Job: keep a boom's pivot pin from sliding out endways.

The pin is 40 mm in diameter and has a head at its other end. At your end it stands 0.3 mm proud of the plate it passes through, and has an M8 thread in its middle. The screw's head is 14 mm across. The plate's hole is 40 mm, with a notch on one side, 6.4 mm wide, that reaches 23.4 mm from the axis.

The pin itself cannot turn. Endways it pushes with no more than about 1 kN, when the machine stands on a slope. Rain and cement dust get everywhere. One per machine, 150 a year.

A flat disc is enough. It screws against the pin's end and overlaps the plate, so the pin can float by 0.3 mm but not leave.

The disc is 48 mm across. That gives a 4 mm ledge round the hole, and at 24 mm radius it just covers the notch too, which would otherwise stand open to dirt.

At 3 mm thick, 1 kN shears the metal round the screw's head with 1,000 / (π × 14 × 3) = 8 MPa. Bending asks more, since the plate holds the disc at 20 mm radius and the screw's head pulls at 7. Across a diameter that makes 500 × 2 / π × (20 − 7) = 4,140 N mm, on a section of (48 − 9) × 3² / 6 = 58.5 mm³: 71 MPa on average, and about 190 MPa at the edge of the centre hole, where it peaks. Mild steel S235 yields at 235 MPa, so it will do.

A 9 mm centre hole passes the M8 screw with play. Centre the disc as you tighten it: pushed 0.5 mm aside, it would bare the notch's corners, which lie 23.6 mm out, by 0.1 mm. The disc is laser-cut, deburred so that it lies flat, and zinc plated against the weather.

The part in FreeCAD (millimetres):

```python
"""Pin cap 40."""

import FreeCAD as App
import Part
from FreeCAD import Vector

CLEAR = {3: 3.4, 4: 4.5, 5: 5.5, 6: 6.6, 8: 9, 10: 11, 12: 13.5, 20: 22}
PIN_RIM = 4
CAP_T = 3
CAP_SCREW = 8

d = 40

cap = Part.makeCylinder((d + 2 * PIN_RIM) / 2, CAP_T)
hole = Part.makeCylinder(CLEAR[CAP_SCREW] / 2, CAP_T + 2, Vector(0, 0, -1))
cap = cap.cut(hole)

result = cap
Part.show(result)
```
